A battery pack, 175 x 120 x 75 mm with its edges rounded to 3 mm, and 3.4 kg, lies on the steel floor of a small vehicle and must not creep as the vehicle brakes and turns. Positions are from the floor point under its middle, x along the 175 mm side.

- A separate strap, 40 mm wide, passes over the pack's middle and down its two long faces. Its feet reach from 62 to 80 mm from the middle, and its legs hold the pack in y.
- The floor has four M4 threads at x ±11, y ±73, shared with the strap.
- This part must hold the pack in x, against 20 N, and keep it off the painted floor.
- There is flat floor for 84 mm either way in y and 100 mm either way in x.
- The pack must lift straight out once the strap is off.
- Quantity: 200 a year.

The strap already holds the pack in y and from above, so only x is left. A shallow U of 1.5 mm DC01 does that: a base under the whole pack and a 16 mm lip at each end. Inside it measures 176 mm, half a millimetre of play on each side, and the pack lifts straight out between the lips.

If the 20 N acts right at a lip's upper edge, the 120 mm long bend sees about 6 MPa, so thin sheet is ample.

The base has a tongue 40 mm wide that runs out to 80 mm from the middle on both sides, under the strap's feet. The four M4 screws go through foot and tongue together, so the tray needs no screws of its own and none lies under the pack. The part is laser-cut, folded twice and powder-coated.

The part in CadQuery (millimetres):

```python
"""Battery tray."""

import cadquery as cq

SKIN = 1.5  # sheet thickness
ALU = 2  # radius of the tongue's corners
CLEARANCE = {3: 3.4, 4: 4.5, 5: 5.5, 6: 6.6}
BATTERY = (175, 120, 75)
TRAY_H, STRAP_W, STRAP_FOOT, STRAP_SCREWS = 16, 40, 21, (22, 146)


def channel(width, height, length, t):
    """A folded U that stands on its back and runs along Y."""
    inside = (
        cq.Workplane("XY", origin=(0, 0, t))
        .box(width - 2 * t, length, height, centered=(True, True, False))
        .edges("|Y and <Z")
        .fillet(t)
    )
    return (
        cq.Workplane("XY")
        .box(width, length, height, centered=(True, True, False))
        .edges("|Y and <Z")
        .fillet(2 * t)
        .cut(inside)
    )


STRAP_L = BATTERY[1] + 2 * SKIN + 1  # over its legs

tongue = (
    cq.Workplane("XY")
    .rect(STRAP_W, STRAP_L + 2 * (STRAP_FOOT - 2 * SKIN))
    .extrude(SKIN)
    .edges("|Z")
    .fillet(ALU)
)

tray = (
    channel(BATTERY[0] + 2 * SKIN + 1, TRAY_H, BATTERY[1], SKIN)
    .union(tongue)
    .faces("<Z")
    .workplane(origin=(0, 0, 0))
    .rarray(*STRAP_SCREWS, 2, 2)
    .hole(CLEARANCE[4])
)

result = tray
```
